On a tilting vacuum lifter, one of two upright cheeks holds the end of the 30 mm tilt pin and also the latch that locks the tilt. Taking the pin's centre as datum, the cheek stands on a level steel plate 50 mm below, and the latch's guide, with an M33 x 1.5 thread relieved over the 2.5 mm under its outer shoulder, sits 50 mm to the front and 86.6 mm above; a swinging plate passes 1.5 mm from the cheek's inner face, and the plunger enters it 11 mm deep. The latch takes 27 kN across its axis and the pin up to 40 kN, outdoors in wet stone dust, and 200 cheeks are needed a year.

Thickness is settled by the guide's thread. The plunger is loaded 1.5 + 11/2 = 7 mm outside the cheek, which tries to tip the guide in its hole.

In 20 mm plate 17.5 mm of thread engages. There 27 kN gives a mean pressure of 47 MPa and a tipping part of 6 x 27,000 x 15.75 / (33 x 17.5²) = 252 MPa, together 299. In 15 mm plate the same sum gives 482 MPa, above the 355 MPa yield of S355. So it is 20 mm.

The outline is one laser cut: a foot 100 mm wide, and a crown that leaves 11.5 mm of steel round the thread. Its upper corners are rounded to 24 mm.

The laser leaves the two holes undersize. The pivot is bored in line with the opposite cheek, and the thread cut, after welding, so weld distortion doesn't reach them. Zinc plating protects the cheek.

The part in build123d (millimetres):

```python
"""Latch cheek. The origin is the pin's centre at the cheek's inner face; -X is the front, +Y is up, and +Z points outward."""

from math import cos, radians, sin, tan
from build123d import *

G14, G18 = (13.16, 1.337), (9.73, 0.907)  # ISO 228 G1/4 and G1/8: diameter, pitch
HOUSING_TOP = 130
HEAD_T = 25
HEAD_TOP = HOUSING_TOP + HEAD_T
PIVOT_Z = 205
PIVOT = 30
CHEEK_T = 20
CHEEK_HALF = 50
CHEEK_CROWN = 28
LATCH_R, LATCH_ANGLE = 100, 120  # the tilt plunger's place about the pin, from +X
LATCH_FLAT, LATCH_UPRIGHT = ((LATCH_R * cos(radians(a)), LATCH_R * sin(radians(a))) for a in (LATCH_ANGLE, LATCH_ANGLE + 90))
GUIDE_THREAD = 33
GUIDE_PITCH = 1.5
ON = (Align.CENTER, Align.CENTER, Align.MIN)
Z = Vector(0, 0, 1)
TAP_DRILL = {3: 2.5, 4: 3.3, 5: 4.2, 6: 5, 10: 8.5, 12: 10.2, G18[0]: 8.8, G14[0]: 11.8, GUIDE_THREAD: GUIDE_THREAD - GUIDE_PITCH}
PITCH = {3: 0.5, 4: 0.7, 5: 0.8, 6: 1, 8: 1.25, 10: 1.5, 12: 1.75, 20: 2.5, G18[0]: G18[1], G14[0]: G14[1], GUIDE_THREAD: GUIDE_PITCH}


def place(origin, z=Z, x=None):
    return Location(Plane(origin=origin, x_dir=x, z_dir=z))


def rod(d, z0, z1, mode=Mode.ADD):
    with Locations((0, 0, z0)):
        Cylinder(d / 2, z1 - z0, align=ON, mode=mode)


def hole(at, along, d, depth, **more):
    return dict(at=tuple(at), along=tuple(along), d=d, depth=depth, **more)


def tapped(at, along, size, length, depth=None):
    """A tapped hole: blind if it has a drilled depth of its own."""
    return hole(at, along, TAP_DRILL[size], depth or length + 3 * PITCH[size], tap=size, tap_depth=length if depth else length + 2 * PITCH[size], pitch=PITCH[size])


def drill(holes):
    """Cuts drilled holes with their 118 degree points, and flat counterbores; threads stand at the major diameter."""
    for h in holes:
        d = h.get("ream", h["d"])
        with Locations(place(h["at"], h["along"])):
            rod(d, 0, h["depth"], Mode.SUBTRACT)
            if h.get("angle") != 180:
                with Locations((0, 0, h["depth"])):
                    Cone(d / 2, 0, d / 2 / tan(radians(59)), align=ON, mode=Mode.SUBTRACT)
            if "tap" in h:
                rod(h["tap"], 0, h["tap_depth"], Mode.SUBTRACT)


LATCH_CHEEK_HOLES = [tapped((*LATCH_FLAT, CHEEK_T), -Z, GUIDE_THREAD, CHEEK_T)]


def cheek(t, top, radius, holes=()):
    """A cheek about the tilt axis; top: its corners above the pivot, from back to front."""
    foot = HEAD_TOP - PIVOT_Z
    with BuildPart() as plate:
        with BuildSketch() as blank:
            Polygon((-CHEEK_HALF, foot), (CHEEK_HALF, foot), (CHEEK_HALF, 10), *top, align=None)
            fillet(blank.vertices().filter_by(lambda v: v.Y > foot + 1), radius)
            Circle(PIVOT / 2, mode=Mode.SUBTRACT)
        extrude(amount=t)
        drill(holes)
    return plate.part


y, z = LATCH_FLAT

result = cheek(CHEEK_T, [(y + CHEEK_CROWN / 2, z + CHEEK_CROWN), (y - CHEEK_CROWN, z + CHEEK_CROWN), (y - CHEEK_CROWN, z - CHEEK_CROWN)], 24, LATCH_CHEEK_HOLES)
```
